- Interrupts the beam of slot sensors as a carriage passes, for home and both travel limits.
- Datum: the carriage's outer flank, at the middle plane of the sensors' slots.
- Carriage: two M3 threads in the flank, 27.5 mm in front of that plane, 12 mm apart along the rail. The flank ends 10.5 mm in front of the plane, and behind it the way inboard is open.
- Sensors: slots 5 mm wide, mouth 8 mm inboard of the flank, bottom 14.5 mm inboard.
- Fixed studs stand 4 mm behind the middle plane, and the flag passes in front of them.
- Once a limit has tripped, the carriage may run on 17 mm to a buffer and squeeze it 4.5 mm. The beam must stay broken all that way.
- Speed 500 mm/s; no load but its own weight and a careless hand.
- 600 a year.

The run past the limit fixes the length: 17 + 4.5 = 21.5 mm, so the blade is 24 mm long and the sensor still sees it with the buffer squeezed.

I cut the flag from 2 mm S355 sheet by laser and bend it once. That needs no tool of its own, and steel stands a knock better than thin aluminium. It is zinc plated.

Two millimetres leave 1.5 mm on each side of the slot. The blade reaches 13 mm inboard of the flank, so 5 mm of it is in the slot and 1.5 mm is left to the bottom. The other leg is 37 mm long, and 25.5 mm of it lies on the flank, with two 3.4 mm holes that give a little adjustment. The blade's back is 1 mm behind the middle plane, 3 mm clear of the studs.

The part in OpenSCAD (millimetres):

```openscad
/* Flag. The blade runs along X, and the leg on the carriage along Y.

The origin is the bend's outer corner, taken sharp: 2 mm outboard of the brief's datum and 1 mm behind it. +X points inboard, and +Y to the front.
LEAD_SLOT_Y, FLAG_FRONT and the first figures in FLAG_HOLES count toward the back instead, with the slots' middle plane at 9.
*/

$fn = 96;
eps = 0.01;

SIDES = [1, -1];
CLEARANCE = 3.4;  // M3
LEAD_SLOT_Y = 9;
FLAG_T = 2;
FLAG_L = 24;
FLAG_FRONT = -27;
FLAG_REACH = 13;
FLAG_R = 2;
FLAG_HOLES = [for (s = SIDES) [-18.5, s * 6]];

top = LEAD_SLOT_Y + FLAG_T / 2;
blade = FLAG_REACH + FLAG_T;
leg = top - FLAG_FRONT;

function arc(c, r, from, to, n = $fn / 4) =
    [for (i = [0:n]) let (w = from + (to - from) * i / n) [c + r * cos(w), c + r * sin(w)]];

// The section of a strip bent square, with its outer corner at the origin and legs a along X and b along Y.
module bent_angle(a, b, t) {
    polygon(concat(
        [[a, 0], [a, t]],
        arc(2 * t, t, 270, 180),
        [[t, b], [0, b]],
        arc(2 * t, 2 * t, 180, 270)
    ));
}

// A strip along X that ends at x = length with rounded corners, and starts well behind the origin.
module rounded_end(length) {
    back = 2 * FLAG_R;
    offset(r = FLAG_R) offset(delta = -FLAG_R)
        translate([-back, -FLAG_L / 2])
            square([length + back, FLAG_L]);
}

difference() {
    intersection() {
        linear_extrude(FLAG_L, center = true)
            bent_angle(blade, leg, FLAG_T);

        // the blade's free end
        rotate([90, 0, 0])
            linear_extrude(2 * leg + 2, center = true)
                rounded_end(blade);

        // the leg's free end
        rotate([90, 0, 90])
            linear_extrude(2 * blade + 2, center = true)
                rounded_end(leg);
    }

    for (hole = FLAG_HOLES)
        translate([-eps, top - hole[0], hole[1]])
            rotate([0, 90, 0])
                cylinder(d = CLEARANCE, h = FLAG_T + 2 * eps);
}
```
